Design the catch that keeps a press's cap from turning. It carries none of the pressing load.

Datum: its pivot, a 5 mm pin; x outward, z up.
- The handle holds it in a slot 6.4 mm wide, open from x -9.5 outward. The handle's underside is at z -5.5. A spring pushes outward at x -7, z 14.5.
- Below, it may swing in a slot in the cap from x -18 to 18.
- The frame's top is at z -32.5 and its outer face at x 9. The frame has a notch 6.4 mm wide and 6 mm deep, from x 5 outward.

Pressing the top inward by 7° must bring the lower end clear of the frame's outer face. With the cap off, the spring must not push it further than its rest position. Gloved thumb, mud and rain. 400 a year.

All the motion lies in one plane, so a flat lever will do: 6 mm C45 plate, laser-cut, with the pivot hole drilled to 5.2 mm. It is hardened to 42 HRC, since the tail rubs on the frame each time the cap is locked.

The tail is 4 mm wide and ends at z -37.5, so it drops 5 mm into the notch. At 7° its inner edge moves from x 7 to about 11 at the frame's top, about 2 mm outside the frame's face.

A heel reaches back to x -15 under the handle and rests against its underside. That sets the rest position with the cap on or off. The head rises 22.5 mm above the pivot, which gives the thumb a lever and the spring a flat back to push on.

CAD program (OpenSCAD, mm):

```openscad
// Trigger.

$fn = 96;

eps = 0.01;

trigger_pin = [65, 5.5];
trigger_t = 6;
trigger_hole = 5.2;
trigger_back = -7;
trigger_top = 21;
tail_x = 7;
tail_w = 4;
tail_z = -37.5;
heel_x = -15;
heel_z = -trigger_pin[1];
heel_t = 3.5;  // it rests against the handle's sole, with the cap on or off
trigger = [
    [trigger_back, trigger_top],
    [trigger_back, heel_z],
    [heel_x, heel_z],
    [heel_x, heel_z - heel_t],
    [-6, -12],
    [tail_x, -30],
    [tail_x, tail_z],
    [tail_x + tail_w, tail_z],
    [tail_x + tail_w, -24],
    [5.5, 0],
    [2, 12],
    [-1, 22.5]
];

module plate(outline, thickness, hole) {
    rotate([90, 0, 0])
        difference() {
            linear_extrude(height = thickness, center = true)
                polygon(outline);
            cylinder(d = hole, h = thickness + 2 * eps, center = true);
        }
}

plate(trigger, trigger_t, trigger_hole);
```
